- Seals the filter lid on a robot vacuum cleaner's dust bin, so that no dust passes round the filter.
- Datum: the container's front face, measured backwards; all but the catch is symmetrical about the middle.
- Seat: flat, 127.3 mm wide, from 0 to 80.6 mm, open at the front.
- Air opening in the seat: 116 mm wide, from 6 to 71.6 mm. The filter's face dips into it with 1 to 1.5 mm of air all round.
- The lid's rim and the filter's flange close together as one flat face, 2.0 mm above the seat, 126.6 mm wide, from 0 to 76 mm.
- A spring catch stands behind the lid at 77.9 mm, its lower edge level with the lid's rim. Pressed, its tip comes 1.7 mm forwards.
- Up to 5 kPa of suction; opened every few days.
- 100,000 a year.

One flat frame can seal both leaks at once, since the lid's rim and the filter's flange close in the same plane. Foam 3 mm thick is squeezed to 2.0 mm, by a third, which takes up warp in two large mouldings without a strong catch. Suction helps: air pressure pushes the lid down on the foam.

The inside matches the air opening, 65.6 by 116 mm, so nothing hangs into the flow or touches the filter's face. Outside, the frame is 75.3 by 126.6 mm. It starts 0.2 mm behind the front face and ends at 75.5 mm, 2.4 mm before the catch at rest. The pressed catch sets this rear edge, for its tip comes forwards to 76.2 mm. Foam that reached back to 76.6 mm would lie partly behind the lid's rim and stand up to 1 mm above the tip's lower edge there, and the tip would run 0.4 mm into it. As it is, the tip clears the foam by 0.7 mm, and 1.3 mm of foam still lies under the lid's 1.8 mm rim. The land is 5.3 to 5.8 mm wide, and 3.9 mm at the rear, enough to handle and stick down.

The thickness is constant and the walls are square, so a steel-rule die cuts it from sheet.

The part in OpenSCAD (millimetres):

```openscad
// Lid gasket. x points forwards, with the container's front face at x = -66; z is the height above the seat, with the foam not squeezed.

$fn = 96;

MODULE_FRONT = -66;
BIN_HALF = 64;
LID_REAR = -142;

LID_HALF = BIN_HALF - 0.7;
LID_OPENING = [LID_REAR + 4.4, MODULE_FRONT - 6, BIN_HALF - 6];  // rear, front, half width
THICKNESS = 3;

module rect(x0, x1, y0, y1, corner) {
    translate([x0 + corner, y0 + corner])
        offset(r = corner)
            square([x1 - x0 - 2 * corner, y1 - y0 - 2 * corner]);
}

module gasket() {
    linear_extrude(height = THICKNESS)
        difference() {
            rect(LID_REAR + 0.5, MODULE_FRONT - 0.2, -LID_HALF, LID_HALF, 2.5);  // its rear edge stays clear of the pressed catch
            rect(LID_OPENING[0], LID_OPENING[1], -LID_OPENING[2], LID_OPENING[2], 3);
        }
}

gasket();
```
